Between the connector box of a servo motor and its painted metal lid, something must keep out dust and dripping water (IP51), and survive the lid being taken off for service. The box's rim is 87 mm wide at its upper edge and 70 mm at its lower edge, 42 mm further down, and is 2.4 to 3.7 mm broad. Two M3 screws stand 36 mm either side of the middle, 21 mm below the upper edge, on bosses that join the rim and reach 3.9 mm inward from the screw's axis. Round each screw the lid has a 5.4 mm pad that touches metal and holds lid and rim exactly 1.0 mm apart. The yearly need is 5,000.

With a fixed gap of 1.0 mm and only two screws, the seal has to be soft. Closed-cell foam 1.5 mm thick is squeezed by a third when the pads seat, and it asks little force between the screws. It is cut flat on a steel-rule die.

The outline follows the lid, and the strip is 3.2 mm broad along the upper and lower edges. At each screw the foam swings round the inner side of the pad, again 3.2 mm broad, and a 5.6 mm slot leaves the pad open toward the outside. Water that creeps in along a screw is then still outside the seal. A closed hole would have needed a sliver of foam between pad and edge. The seal is narrowest at the inner side of each pad: the boss ends 3.9 mm from the screw's axis and the slot takes 2.8 mm of that, so only 1.1 mm of the foam rests on metal and the rest hangs over the hollow. The lid can sit 0.2 mm off in its 3.4 mm screw holes, and the foam another 0.1 mm off on the pads, which leaves 0.8 mm. Against dust and drips without pressure that serves.

CAD program (FreeCAD, mm):

```python
"""Lid gasket. The origin is the middle of the rim's upper edge; Y runs down the slope and Z out toward the lid."""

import math
import FreeCAD as App
import Part
from FreeCAD import Vector

REAR_L = 34.3
BOX_HALF = 43.5
BOX_END_HALF = 35
SEAT_Z, SEAT_ANGLE = -1.8, 31          # the lid's seat starts here and falls to the rear
LID_SCREW_X = 36
LID_SCREW_Y = 21
GASKET_T = 1.5
LID_PAD_D = 5.4


def polar(r, degrees):
    return r * math.cos(math.radians(degrees)), r * math.sin(math.radians(degrees))


def both_sides(half):
    """The corners of a right half, in the order of rising y, and those of its mirror image."""
    return [*half, *((-x, *rest) for x, *rest in reversed(half))]


def outline(corners):
    """A face through corners (x, y) or (x, y, radius)."""
    ends = []
    for before, corner, after in zip([corners[-1], *corners], corners, [*corners[1:], corners[0]]):
        at, radius = Vector(corner[0], corner[1], 0), corner[2] if len(corner) > 2 else 0
        back = (Vector(before[0], before[1], 0) - at).normalize()
        on = (Vector(after[0], after[1], 0) - at).normalize()
        half = back.getAngle(on) / 2
        middle = at + (back + on).normalize() * (radius / math.sin(half) - radius)
        ends.append((at + back * (radius / math.tan(half)), middle, at + on * (radius / math.tan(half))))
    edges = []
    for (start, middle, end), (following, _, _) in zip(ends, [*ends[1:], ends[0]]):
        if not start.isEqual(end, 1e-6):
            edges.append(Part.Arc(start, middle, end).toShape())
        edges.append(Part.LineSegment(end, following).toShape())
    return Part.Face(Part.Wire(edges))


LID_SCREWS = [(s * LID_SCREW_X, LID_SCREW_Y) for s in (1, -1)]
LID_L = (REAR_L - SEAT_Z) / polar(1, SEAT_ANGLE)[0]


def box_half(z):
    return BOX_HALF + (BOX_END_HALF - BOX_HALF) * max(z, 0) / REAR_L


def lid_section(inset=0, radius=1.5):
    near, far = 0.2 + inset, LID_L - inset
    return both_sides([(box_half(SEAT_Z + polar(y, SEAT_ANGLE)[0]) - 0.3 - inset, y, radius) for y in (near, far)])


def screw_slot(x, y):
    """A slot from the screw out through the gasket's side."""
    s = math.copysign(1, x)
    r = (LID_PAD_D + 0.2) / 2
    low, high = Vector(x, y - r, 0), Vector(x, y + r, 0)
    low_out, high_out = Vector(x + s * 6, y - r, 0), Vector(x + s * 6, y + r, 0)
    return Part.Face(Part.Wire([
        Part.LineSegment(low_out, low).toShape(),
        Part.Arc(low, Vector(x - s * r, y, 0), high).toShape(),
        Part.LineSegment(high, high_out).toShape(),
        Part.LineSegment(high_out, low_out).toShape(),
    ]))


up = Vector(0, 0, GASKET_T)
near, far = lid_section()[:2]
gasket = outline(lid_section()).extrude(up)
gasket = gasket.cut(outline(both_sides([(near[0] - 4.2, near[1] + 3.2, 2), (far[0] - 2.8, far[1] - 3.2, 2)])).extrude(up))
for x, y in LID_SCREWS:
    s = math.copysign(1, x)
    tab = outline([(x + s * 3, y - 7), (x + s * 1.5, y + 7), (x - s * 6, y + 6, 4), (x - s * 6, y - 6, 4)])
    gasket = gasket.fuse(tab.extrude(up)).removeSplitter()
    gasket = gasket.cut(screw_slot(x, y).extrude(up))

result = gasket.removeSplitter()
Part.show(result)
```
